The neck carries a desk lamp's socket and shade on the upper end of its arm, and brings the cord in. Datum: the pivot axis; distances run toward the socket.
- The arm's fork is 13 mm wide and 15 mm thick, with a 6.1 mm slot. Its cheeks have 6.5 mm round ends and reach 21 mm back along the arm. A 0.5 mm washer lies on each side in the slot, and an M5 screw passes through.
- The head must stop 50 degrees up and 130 degrees down from the arm's line.
- The socket's hub, 13.5 mm across, 7.5 mm long and tapped 1/8-27 NPSM, seats at 35.5 mm.
- A 2.7 x 5.4 mm cord arrives in a loop from below, flat side down, and leaves through the hub. A nylon sleeve, 22 mm long for a 7.2 mm bore, is pushed in from the hub's end.
- Load: 0.26 N m from the head's weight.
- 1,000 a year, aged brass look.

Hinge, cord duct and socket thread fit in one piece of brass C360, turned and milled from 13 mm square bar.

The tongue is 5 mm thick, leaving 0.1 mm in the slot with its washers. Its faces are hollowed 0.3 mm deep over 8 mm, so they grip at the rim. The square foot beside it is cut to the fork's outline at both stops, so the cheeks land flat.

A 7.2 mm bore runs from the socket end down to 14 mm. The cord reaches it through a slot 6 mm wide, cut by a 22 mm disc, whose curved floor turns the cord inward. The edge nearest the pivot is rounded 4 mm.

The hub seats on an 11.5 mm face at 35.5 mm. A 1.5 mm relief lets it screw fully home, and the thread ends at 43 mm, level with the hub's inner end. A 12.5 mm ring decorates the neck below the seat.

The model, in CadQuery:

```python
"""Neck."""

import cadquery as cq

IPS = (10, 0.94, 9.1)  # 1/8 IPS lamp thread is 1/8-27 NPSM: 9.91 to 10.08 over the crests, core 9.09 to 9.25
EDGE, ROUND = 0.5, 1  # usual chamfer and radius
JOINT_W = 13
FORK_T = 15
FORK_L = 21
TONGUE_T = 5
PIVOT_HOLE = 5.1
HOLLOW_D, HOLLOW_DEPTH = 8, 0.3  # the tongue bears on its rim only, and stray grease stays within
EYE_ROOM, FOOT, FOOT_D, FOOT_R = 13.6, 15, 19, 4
DOWNWARD, UPWARD = 130, 50  # the head's stops from the line of the arm; the cord is neither pinched nor taut
TUBE_D = IPS[0]
TUBE_BORE = 7.2
RING_D, RING_Z, RING_END, SEAT_D, CAP_Z = 12.5, 28.5, 33, 11.5, 35.5
NECK_L, BORE_END, BORE_POINT, RELIEF_D, RELIEF_W = 43, 14, 1.3, 8.8, 1.5
RAMP_D, RAMP_W, RAMP_X, RAMP_Z, RAMP_R = 22, 6, -11.5, 16, 4  # a curved slot in the neck's underside leads the cord into the bore


def rod(d, z0, z1):
    """A cylinder on the axis."""
    return cq.Workplane("XY", origin=(0, 0, z0)).circle(d / 2).extrude(z1 - z0)


def tongue(*stops):
    """The flat eye on its square foot. At either stop the fork's cheeks lie flat on its shoulders."""
    foot = (
        rod(FOOT_D, 0, FOOT)
        .faces(">Z").edges().fillet(FOOT_R)
        .intersect(cq.Workplane("XY").box(JOINT_W, JOINT_W, FOOT, centered=(True, True, False)))
    )
    cheeks = cq.Workplane("XZ").circle(EYE_ROOM / 2).extrude(FORK_T / 2, both=True)
    for angle in stops:
        cheeks = cheeks.union(
            cq.Workplane("XZ")
            .center(0, -FORK_L / 2)
            .rect(JOINT_W, FORK_L)
            .extrude(FORK_T / 2, both=True)
            .rotate((0, 0, 0), (0, -1, 0), angle)
        )
    cheeks = cheeks.cut(cq.Workplane("XY").box(4 * FORK_L, TONGUE_T, 4 * FORK_L))
    eye = cq.Workplane("XZ").circle(JOINT_W / 2).extrude(TONGUE_T / 2, both=True)
    pivot = cq.Workplane("XZ").circle(PIVOT_HOLE / 2).extrude(FORK_T, both=True)
    part = foot.cut(cheeks).union(eye).cut(pivot)
    for offset in (TONGUE_T / 2 - HOLLOW_DEPTH, -TONGUE_T / 2):
        part = part.cut(cq.Workplane("XZ").workplane(offset=offset).circle(HOLLOW_D / 2).extrude(HOLLOW_DEPTH))
    return part


ring = rod(RING_D, RING_Z, RING_END).edges("%CIRCLE").fillet(ROUND)
thread = rod(IPS[0], CAP_Z + RELIEF_W, NECK_L).faces(">Z").edges().chamfer(EDGE)
bore = (
    cq.Workplane("XZ")
    .polyline([(0, BORE_END - BORE_POINT), (TUBE_BORE / 2, BORE_END), (TUBE_BORE / 2, NECK_L), (0, NECK_L)])
    .close()
    .revolve(360, (0, 0), (0, 1))
)
ramp = cq.Workplane("XZ", origin=(RAMP_X, 0, RAMP_Z)).circle(RAMP_D / 2).extrude(RAMP_W / 2, both=True)

result = (
    ring
    .union(rod(TUBE_D, FOOT, RING_Z))
    .union(tongue(UPWARD, -DOWNWARD))
    .union(rod(SEAT_D, RING_Z + ROUND, CAP_Z))
    .union(rod(RELIEF_D, CAP_Z, CAP_Z + RELIEF_W))
    .union(thread)
    .cut(bore)
    .cut(ramp)
    # the ramp's lower lip, on the tongue's narrow side
    .edges("|Y")
    .edges(cq.selectors.NearestToPointSelector((-JOINT_W / 2, 0, RAMP_Z - RAMP_D / 2)))
    .fillet(RAMP_R)
)
```
